- One of four columns that hold a reagent dispenser's top frame 215 mm above its bed plate.
- Datum: middle of the outer face, at the lower end.
- At both ends, the plates offer two M5 screws, 12 mm either side and 13 mm inward, reaching 14 mm into the column. Between them stands a 5 mm dowel, 9 mm of it in the column.
- A side panel's M4 screw enters the outer face 55 mm up, 9 mm deep.
- At two of the four places the upper shell's M4 screw enters 190 mm up, 13 mm deep. Its nylon spacer, 8 mm across and 8 mm long, must stay put and stand 3.7 mm proud.
- Side load at the top: 25 N.
- A rail runs 27 mm inward of the outer face.
- 160 a year; any column should fit any place.

The column must set a height and carry little, so I take 40 x 20 mm flat bar in 6061, saw it and mill the ends to 215 mm. Only the ends and holes need accuracy.

Bent across its thin side as a cantilever, it moves 25 x 215³ / (3 x 69,000 x 26,667) = 0.045 mm at the top. The 20 mm depth also stays clear of the rail.

Each end has two M5 threads, 16 mm deep, and a reamed 4.98 mm hole that grips the dowel.

The spacer presses into a seat 7.9 mm across and 4.3 mm deep, which leaves 3.7 mm standing out and keeps it in place while the shell goes on. The M4 thread continues behind it to 15 mm. All four posts get this seat, though two leave it empty, so there is one part to make and none to mix up. Black anodising finishes it.

CAD program (CadQuery, mm):

```python
"""Upper post."""

import cadquery as cq

HALF_W = 255
ROOF_Z = 514
WALL = 3
RECESS = 5
MID_SCREW_Z = 339
TOP_SCREW_Z = 474
FRAME_Y = HALF_W - WALL - RECESS
BED_Z = 272
BED_T = 12
DECK_T = 12
BED_TOP = BED_Z + BED_T
DECK_TOP = ROOF_Z - WALL
DECK_Z = DECK_TOP - DECK_T
POST_W = 40
UPPER_POST_D = 20
POST_BOLT_X = 12
UPPER_BOLT_Y = 234
POST_PIN_L = 18
SPACER_SEAT_D = 7.9
SPACER_SEAT = 4.3
PITCH = {4: 0.7, 5: 0.8}
CORE = {4: 3.3, 5: 4.2}
TIGHT = {5: 4.98}  # reamed holes that hold an m6 dowel
UP = (0, 0, 1)
DOWN = (0, 0, -1)
LEFT = (0, 1, 0)
SIDES = (-1, 1)


def facing(point, way):
    """A place on a face whose outward normal is way."""
    return cq.Workplane(cq.Plane(origin=point, xDir=(1, 0, 0), normal=way))


def drill(body, face, points, d, depth):
    return body.copyWorkplane(face).pushPoints(points).hole(d, depth)


def tap(body, face, points, size, depth):
    """A blind thread, drilled three pitches deeper."""
    body = drill(body, face, points, size, depth)
    return drill(body, face, points, CORE[size], depth + 3 * PITCH[size])


depth = UPPER_POST_D
z0 = BED_TOP
z1 = DECK_Z
bolt = 5
bolt_y = UPPER_BOLT_Y - FRAME_Y
screw = MID_SCREW_Z
spacer = TOP_SCREW_Z

bar = cq.Workplane("XY").center(0, -depth / 2).rect(POST_W, depth).extrude(z1 - z0)

ends = [(s * POST_BOLT_X, 0) for s in SIDES]
for face in (facing((0, bolt_y, z1 - z0), UP), facing((0, bolt_y, 0), DOWN)):
    bar = tap(bar, face, ends, bolt, 16)
    bar = drill(bar, face, [(0, 0)], TIGHT[5], POST_PIN_L / 2 + 1)

bar = tap(bar, facing((0, 0, screw - z0), LEFT), [(0, 0)], 4, 11)

seat = facing((0, 0, spacer - z0), LEFT)
bar = tap(bar, seat, [(0, 0)], 4, 15)
bar = drill(bar, seat, [(0, 0)], SPACER_SEAT_D, SPACER_SEAT)

result = bar
```
